Once a turn, our wafer aligner checks its motor's step count against a mark on the spindle. Please design the disc that carries this mark. Radii are in mm from the spindle's axis; angles count from the pulley's first set screw, anticlockwise from above.

- Pulley hub, below the disc: flat face 32 across, with a pilot 15.8 across and 1 high. Three M2.5 threads lie on a 25 circle at 60°, 180° and 300°.
- Light barrier, fixed: a fork whose arms are 6 wide and reach in to radius 22. Its gap is 5 high and ends at radius 30. The hub's face lies 2 above the lower arm.
- The mark belongs at 270°.

Pulley and disc go on together from below, when the fork is already in place. The spindle turns at 60 rpm in clean air, and the home angle is taught after assembly. Yearly need: 150.

One notch does two jobs here: it lets light through the fork once a turn, and it lets the disc past the fork's lower arm at assembly. The arm is 6 wide and reaches in to radius 22. The notch is therefore 8 wide and 7 deep, down to radius 21, which leaves 1 on each side and at the tip. A full disc could not go on with the fork in place.

The disc is 56 across, so its rim reaches 6 into the fork and stays 2 short of the gap's end. At 1 thick it has 2 free above and below.

It is a flat part with no threads, so it is laser-cut from stainless 304 sheet, which needs no coating. The 16 bore sits on the 15.8 pilot and keeps the disc within 0.1 of centre. The 2.9 screw holes allow a little rotation, which does no harm because the home angle is taught afterwards.

The model, in CadQuery:

```python
"""Index disc. Its notch marks the home angle, and passes the sensor's fork when the pulley goes on"""

import cadquery as cq

RAIL_THREAD = 6.35
CLEAR = {2.5: 2.9, 3: 3.4, 4: 4.5, RAIL_THREAD: 6.8}
DISC_D = 56
DISC_T = 1
DISC_BORE = 16
DISC_PCD = 25
NOTCH_W, NOTCH_DEPTH, NOTCH_R = 8, 7, 0.5


disc = (
    cq.Workplane("XY")
    .circle(DISC_D / 2)
    .circle(DISC_BORE / 2)
    .polarArray(DISC_PCD / 2, 60, 360, 3)
    .circle(CLEAR[2.5] / 2)
    .extrude(DISC_T)
)
notch = (
    cq.Workplane("XY", origin=(0, -DISC_D / 2, 0))
    .rect(NOTCH_W, 2 * NOTCH_DEPTH)
    .extrude(DISC_T)
    .edges("|Z")
    .fillet(NOTCH_R)
)

result = disc.cut(notch)
```
